Through a small window in the lid, laboratory staff check that a centrifuge's rotor has stopped, or measure its speed with a strobe lamp. You are designing the outer pane.

It sits in the lid's plastic skin, in a round seat 46 mm across and 2 mm deep, and should end flush with the skin. Take the floor of the seat as datum. In its middle is a 22 mm hole through 3 mm of plastic. A second, inner window has a tube that comes up to 5 mm below the datum, and the two must not touch.

The pane must be clear over at least 16 mm, keep spills out of the lid, and survive knocks and wiping with 70% ethanol. It carries no other load. We make 3,000 machines a year, each with one.

Polycarbonate is clear and takes knocks that would crack acrylic. The pane is moulded in a polished tool and gated at its rim, away from the view.

It is a disc, 45 mm across and 2 mm thick, so it lies flush with 0.5 mm of play all round. Under it stands a ring, 21.8 mm outside and 4 mm deep, that centres the pane in the 22 mm hole with 0.1 mm per side. The ring also stands between the view and the glue, which has an 11.5 mm wide land outside it. It goes 1 mm past the skin and stops 1 mm above the inner window's tube.

The ring is hollow, which leaves a clear view of 18 mm. Its wall is 1.9 mm at the root and thins to 1.7 mm, for draft inside and out. That root is too thick: it is 95% of the disc's 2 mm, where a rib should have about half, so the face above it will sink in a visible circle, though outside the 18 mm view. Before the tool is cut, the ring's bore must grow from 18 to 19.8 mm at the root, which leaves a 1 mm wall there, with the same draft.

The part in build123d (millimetres):

```python
"""Upper window."""

from build123d import *

WINDOW_D = 46
SIGHT_D = 22


def outline(points):
    """A polygon; a third number rounds that corner."""
    with BuildSketch() as sketch:
        Polygon(*[p[:2] for p in points], align=None)
        for x, y, radius in (p for p in points if len(p) > 2):
            fillet(sketch.vertices().sort_by_distance((x, y, 0))[0], radius)
    face = sketch.face()
    return face if face.normal_at().Z > 0 else -face


def turned(points):
    """Revolves (radius, z) points about z."""
    with BuildPart() as part:
        with BuildSketch(Plane.XZ):
            add(outline(points))
        revolve(axis=Axis.Z)
    return part.part


r = SIGHT_D / 2 - 0.1

result = turned([(0, 2), (WINDOW_D / 2 - 0.5, 2), (WINDOW_D / 2 - 0.5, 0), (r, 0), (r - 0.1, -4), (r - 1.8, -4), (r - 1.9, 0), (0, 0)])
```
